A camera gimbal of about 0.2 kg hangs under a drone on four rubber balls, and this piece joins the balls to the bracket above. Measured from the centre of the bracket's flat underside, which is 45 mm wide and 54 mm long with a wing of 89 × 14 mm across its middle, M2.5 screws come down at (±14, ±19) into lock nuts, 5 mm across flats, under this piece; the balls stand at (±28, ±21), each with a 6.5 mm neck in a groove 1.9 mm wide and a head of 9.4 mm that rises 1.4 mm above the groove. Manoeuvres reach three times gravity, about 6 N in all, outdoors; make 100 a year.

The balls' grooves fix the thickness at 1.9 mm, and 6 N is little, so this is a flat sheet piece. Aluminium 5052-H32 is stiff at that thickness and stands outdoor use. Laser cutting gives the whole outline and every hole in one operation. Tumbling then takes off the edges that could cut the rubber, and the plate is anodised black.

The body is 50 × 50 mm. Round ears of 13 mm carry the balls and leave a 3.25 mm ring around each 6.5 mm hole. The ears put the heads just outside the 45 mm bracket, with 0.8 mm to spare, so the heads have open space above them.

The four screw holes are 2.7 mm. A 36 × 26 mm window with 5 mm corners removes about 4.7 g and still leaves 4.6 mm of metal beside each screw hole.

The part in CadQuery (millimetres):

```python
"""Upper damper plate. z = 0 is its lower face; the bracket's underside lies on the upper one, at z = 1.9."""

import cadquery as cq

FRAME_HOLE = 2.7  # clearance for M2.5 screws, which go into nuts under the plate
BRACKET_SCREWS = [(x, y) for x in (-14, 14) for y in (-19, 19)]
DAMPERS = [(x, y) for x in (-28, 28) for y in (-21, 21)]
DAMPER_NECK = 6.5
DAMPER_PLATE_T = 1.9
DAMPER_PLATE = (50, 50)
DAMPER_EAR_D = 13
window = (36, 26)

plate = cq.Workplane("XY").rect(*DAMPER_PLATE).extrude(DAMPER_PLATE_T).edges("|Z").fillet(3)
ears = cq.Workplane("XY").pushPoints(DAMPERS).circle(DAMPER_EAR_D / 2).extrude(DAMPER_PLATE_T)
opening = cq.Workplane("XY").rect(*window).extrude(DAMPER_PLATE_T).edges("|Z").fillet(5)

result = (
    plate.union(ears)
    .cut(opening)
    .faces(">Z")
    .workplane(origin=(0, 0, 0))
    .pushPoints(DAMPERS)
    .hole(DAMPER_NECK)
    .faces(">Z")
    .workplane(origin=(0, 0, 0))
    .pushPoints(BRACKET_SCREWS)
    .hole(FRAME_HOLE)
)
```
